- Holds two spray nozzles under a drone's motor, on the end of a hanging tube.
- Datum: the tube's lower end, on its axis.
- Tube: 14 mm outside, hollow, with a 3.4 mm cross hole 20 mm above its end.
- An M3 × 40 bolt goes through that hole. It also carries a hose tee 11.5 mm thick, and needs 4 mm for its nut.
- Nozzles: M8 × 1.25 necks, 18 mm long, pointing up. They stand 68 mm either side of the axis, with their shoulders 41 mm below the datum. Hoses push onto barbs above the necks.
- Each nozzle weighs 16 g. Expect vibration, and knocks from crops and handling.
- Constantly wet with farm chemicals.
- Yearly need: 1,600.

The nozzles weigh almost nothing, so knocks and chemicals decide the material. PA6-GF30 is tough, does not rust and takes a thread.

The fork is moulded lying flat. Its two arms are 10 mm thick, but a solid bar would sink as it cooled and add useless weight. Each face is therefore dished by 3.6 mm, which leaves a 2.8 mm web with a rim round it: an I-section that resists knocks from above and below.

The tube enters a socket 26 mm deep, with 0.3 mm of play and a chamfered mouth. The socket is open below the tube's end, so water in the tube runs out. Flat seats for the bolt stand 11.5 mm from the axis. Fork, tee and nut then take 23 + 11.5 + 4 = 38.5 mm of the 40 mm bolt.

At each end is an upright eye, 13 mm across and 18 mm high, the full length of the nozzle's neck. Slides core the socket and the eyes; the M8 threads are tapped afterwards in a jig.

The part in build123d (millimetres):

```python
"""Fork. Its origin lies on the tube's axis, 6 mm below the tube's lower end; z points up."""

from build123d import *

LEAD_IN = 0.5
M3_FREE = 3.4
STEM_D = 14
FORK_HALF = 68
FORK_DROP = 26
FORK_SOCKET, FORK_SEAT, FORK_TOP, FORK_BOLT_Z, FORK_SEAT_Y = 19, 6, 32, 26, 11.5
EYE_D = 13
EYE_H = 18
NOZZLE_THREAD = 8
EYE_FOOT = -FORK_DROP - EYE_H / 2
SOCKET_PLAY = 0.3
Y = Vector(0, 1, 0)
Z = Vector(0, 0, 1)
CUT = Mode.SUBTRACT


def outline(points, plane=Plane.XY, radius=0):
    """A polygon; its corners are rounded only if a radius is given."""
    with BuildSketch(plane) as sketch:
        Polygon(*points, align=None)
        if radius:
            fillet(sketch.vertices(), radius)
    return sketch.sketch


def boss(d, start, way, length, taper=0, mode=Mode.ADD):
    """A round boss from a point along a direction."""
    with BuildSketch(Plane(start, z_dir=way)) as sketch:
        Circle(d / 2)
    extrude(sketch.sketch, amount=length, taper=taper, mode=mode)


def bore(d, start, way, depth, taper=0):
    boss(d, start, way, depth, taper, CUT)


def cross_hole(d, centre, way, reach=40):
    bore(d, Vector(centre) - way * reach, way, 2 * reach)


def lead_in(d, mouth, way, size=LEAD_IN):
    """A chamfer in the mouth of a bore."""
    bore(d + 2 * size, mouth, way, size + 0.2, 45)


def both(points):
    """Half an outline, completed by its mirror image in x."""
    return [*points, *[(-x, y) for x, y in reversed(points)]]


drilled = True

knee, eye = 30, FORK_HALF - 4
with BuildPart() as fork:
    extrude(outline(both([(4, 9), (knee, 3), (eye, 8.5 - FORK_DROP), (eye, -3.5 - FORK_DROP), (knee - 2, -8), (4, -3)]), Plane.XZ), amount=5, both=True, taper=1.5)
    for side in (1, -1):
        for face in (5, -5):
            dish = [(side * x, z) for x, z in ((7, 5.6), (knee - 0.5, 0.4), (eye - 0.5, 5.8 - FORK_DROP), (eye - 0.5, -0.3 - FORK_DROP), (knee - 1.4, -5.4), (7, -1))]
            extrude(outline(dish, Plane.XZ.offset(face)), amount=3.6, dir=Y * face, taper=2, mode=CUT)
        boss(EYE_D, (side * FORK_HALF, 0, EYE_FOOT), Z, EYE_H)
        cross_hole(NOZZLE_THREAD if drilled else NOZZLE_THREAD - 1.5, (side * FORK_HALF, 0, -FORK_DROP), Z)
        boss(8, (0, side * 6, FORK_BOLT_Z), side * Y, FORK_SEAT_Y - 6, 2)
    boss(FORK_SOCKET, (0, 0, -5), Z, FORK_TOP + 5)
    bore(STEM_D + SOCKET_PLAY, (0, 0, FORK_SEAT), Z, FORK_TOP)
    lead_in(STEM_D + SOCKET_PLAY, (0, 0, FORK_TOP), -Z)
    bore(STEM_D - 2, (0, 0, FORK_SEAT), -Z, 12, -1)
    if drilled:
        cross_hole(M3_FREE, (0, 0, FORK_BOLT_Z), Y)

result = fork.part
```
